Wanted: the surface on which one side of a loaded pallet rests, while a low carrier drives in and out beneath. Datum: the rack's middle; x across, y along, z from the ground.

- Three legs per side, 100 x 200, stand at x 489 to 589, centred at y 0 and ±548. Their tops are at z 344, with M8 threads at x 523 and 555.
- The pallet's outer runner is 90 wide, from x 410 to 500, and 1,200 long. It brings 6.15 kN to each side.
- The carrier is 910 wide and 320 high. Its lifting beams reach x 277 and rise past the rack.
- A guide for the pallet lies on top and shares the legs' screws.
- Hand trucks pass close by.
- Two per rack, 120 a year.

The runner overhangs the legs toward the middle, so the shelf has to reach in under it. I use a flat S235 plate, 205 x 1,300 x 8, from x 386 to 591. It supports the runner's full width with 24 to spare and stays 109 clear of the lifting beams. Its underside, at 344, leaves the carrier 24 mm.

A sagging pallet bears on its runner's inner edge, 79 mm inside the leg's face. If the middle leg takes 60% of the load, the plate bends there with 3.7 kN x 79 mm = 292 N m. Over the leg's length of 200 that is 137 MPa, of 235.

A flat plate needs no folded edge, which would cost height over the carrier. It is laser cut with six 9 mm holes and powder coated. It is screwed on and not welded, so a damaged shelf can be changed. The outer corners, which people and trucks pass, are rounded to 14 mm.

The part in CadQuery (millimetres):

```python
"""Rack shelf; z = 0 is its top face, 352 above the ground."""

import cadquery as cq

CLEAR = {2.5: 2.9, 3: 3.4, 4: 4.5, 5: 5.5, 6: 6.6, 8: 9, 10: 11, 12: 13, 16: 17.5}

RACK_HALF = 591
RACK_L = 1300
RACK_T = 8
RACK_SHELF = 205
RACK_LEG = (100, 200, 5)
RACK_LEG_YS = (-548, 0, 548)
RACK_LEG_X = RACK_HALF - RACK_LEG[0] / 2 - 2
RACK_SCREWS = [(-16, 0), (16, 0)]
RACK_SHELF_SCREWS = [(RACK_LEG_X + dx, y + dy) for y in RACK_LEG_YS for dx, dy in RACK_SCREWS]


def make_rack_shelf():
    return (
        cq.Workplane("XY")
        .box(RACK_SHELF, RACK_L, RACK_T, centered=(False, True, False))
        .translate((RACK_HALF - RACK_SHELF, 0, -RACK_T))
        .edges("|Z and <X")
        .fillet(5)
        .edges("|Z and >X")
        .fillet(14)
        .faces(">Z")
        .workplane(origin=(0, 0, 0))
        .pushPoints(RACK_SHELF_SCREWS)
        .hole(CLEAR[8])
    )


result = make_rack_shelf()
```
